This piece holds a 160 g action camera on top of a quadcopter's nose. The deck below is flat. From the frame centre, x right and y forward, M3 screws come down through your part at (±12, 70) and (±12, 30).

The camera has the usual joint: two fingers 3.0 mm thick at 6 mm centres, with round ends of 15 mm and a 5 mm hole. An M5 thumbscrew clamps it at any tilt. Its hexagon nut, 8 mm across flats and 4.7 mm high, has to stay put while the thumbscrew is turned by hand.

A second camera underneath looks up through a notch in the deck, ahead of y = 60 and 16 mm wide. Keep that open. The battery's place begins behind y = 26. The 2 mm rubber pad under it has a blunt nose, about 20 mm wide at y = 26, which reaches forward to y = 33.5 on the centre line; leave room for it. Height above the deck: 27 mm at most. At full thrust the camera presses down with 16 N. Parked cars reach 60 °C. 1,200 a year.

At 1,200 a year a print needs no mould, and PETG keeps its shape at 60 °C, where PLA softens.

A 3 mm base spans all four screws and repeats the deck's notch. Three fingers stand on it, with gaps of 3.1 mm for the camera's 3.0 mm fingers. The thumbscrew has only 0.1 mm to close in each gap, so it hardly bends the print.

The cross hole is 5.3 mm and lies 12.5 mm above the deck. The camera's round ends then clear the floor between the fingers by 1 mm. That floor is a low sloping plinth, which ties the fingers' roots together. The fingers end 20 mm above the deck, inside the 27 mm allowed.

One outer finger carries a 3 mm boss with a hexagon pocket, 8.1 mm across flats and 4.7 mm deep. It keeps the nut from turning and leaves 1.9 mm of wall for it to pull against. Rounded finger edges lead the camera in.

The part in build123d (millimetres):

```python
"""Camera mount."""

from build123d import *

NOSE_POST = (12, 70)
CAGE_POST = (12, 30)
PRINTED_HOLE = 3.4
NOSE = [(0, 60, 0), (8, 60, 6), (8.7, 73.5, 3.3), (15.5, 73.5, 3.3)]
MOUNT_EDGE_R = 0.8
MOUNT_T = 3
MOUNT_TAIL = [(15.5, 26, 3.3), (10, 26, 2.4), (7.5, 29.5, 6), (0, 35, 4)]
FINGER_Y, FINGER_R, FINGER_HOLE, FINGER_GAP, FINGER_EDGE_R = 46.5, 7.5, 5.3, 3.1, 0.5
FINGER_Z = 12.5
FINGER_WIDTHS, FINGERS_FROM = (4.4, 2.9, 3.6), -9.8
BOSS_L, BOSS_R = 3, 6
PLINTH = 1  # its height and the width of its slope
M5_NUT_AF, M5_NUT_DEPTH, M5_NUT_LEAD = 8.1, 4.7, 0.4  # as printed, a snug seat for an ISO 4032 M5 nut, 8 across flats, which the thumbscrew draws in


def pair(*points):
    """Each point and its mirror image, left first."""
    return [(side * x, y) for x, y in points for side in (-1, 1)]


def both_sides(half):
    """A whole outline from its right half."""
    corners = half + [(-x, y, r) for x, y, r in reversed(half) if x]
    return [(x, y, r) for x, y, r in corners if x or r]


def shape(corners):
    """The sketch inside straight lines from corner to corner, each corner rounded by its radius."""
    with BuildSketch() as sketch:
        with BuildLine():
            FilletPolyline([(x, y) for x, y, _ in corners], radius=[r for _, _, r in corners], close=True)
        make_face()
    return sketch.sketch


FRONT_POSTS = pair(NOSE_POST, CAGE_POST)


def finger_side(x, radius):
    """The side view of a finger at x: round at the top, and at its full width where it meets the base."""
    with BuildSketch(Plane.YZ.offset(x)) as side:
        with BuildLine():
            top = CenterArc((FINGER_Y, FINGER_Z), radius, 0, 180)
            Polyline(top @ 1, (FINGER_Y - FINGER_R, MOUNT_T), (FINGER_Y + FINGER_R, MOUNT_T), top @ 0)
        make_face()
    return side.sketch


def finger(x, width, boss):
    """Its rounded edges lead the camera's two fingers in; the boss holds the thumbscrew's nut."""
    with BuildPart() as part:
        extrude(finger_side(x, FINGER_R), amount=width, dir=(1, 0, 0))
        flanks = part.faces().filter_by(Axis.X).sort_by(Axis.X)[:1 if boss else 2]
        fillet([edge for flank in flanks for edge in flank.edges().sort_by(Axis.Z)[1:]], FINGER_EDGE_R)
        if boss:
            loft([finger_side(x + width, FINGER_R), finger_side(x + width + BOSS_L, BOSS_R)], ruled=True)
    return part.part


starts = [FINGERS_FROM + sum(FINGER_WIDTHS[:k]) + k * FINGER_GAP for k in range(3)]
end = starts[-1] + FINGER_WIDTHS[-1] + BOSS_L
with BuildPart() as part:
    with BuildSketch():
        add(shape(both_sides(NOSE + MOUNT_TAIL)))
    extrude(amount=MOUNT_T)
    fillet(part.edges().group_by(Axis.Z)[-1], MOUNT_EDGE_R)
    with Locations(*FRONT_POSTS):
        Hole(PRINTED_HOLE / 2)
    for x, width in zip(starts, FINGER_WIDTHS):
        add(finger(x, width, boss=x == starts[-1]))
    # A sloping plinth ties the fingers' roots together and blends them into the base
    with BuildSketch(Plane.XY.offset(MOUNT_T)):
        with Locations(((FINGERS_FROM + end) / 2, FINGER_Y)):
            Rectangle(end - FINGERS_FROM + 2 * PLINTH, 2 * FINGER_R + 2 * PLINTH)
    extrude(amount=PLINTH, taper=45)
    with BuildSketch(Plane.YZ.offset(end)):
        with Locations((FINGER_Y, FINGER_Z)):
            RegularPolygon(M5_NUT_AF / 2, 6, major_radius=False, rotation=30)
    extrude(amount=-M5_NUT_DEPTH, mode=Mode.SUBTRACT)
    chamfer(part.edges(Select.LAST).group_by(Axis.X)[-1], M5_NUT_LEAD)
    with Locations(Location((0, FINGER_Y, FINGER_Z), (0, 90, 0))):
        Hole(FINGER_HOLE / 2)

result = part.part
```
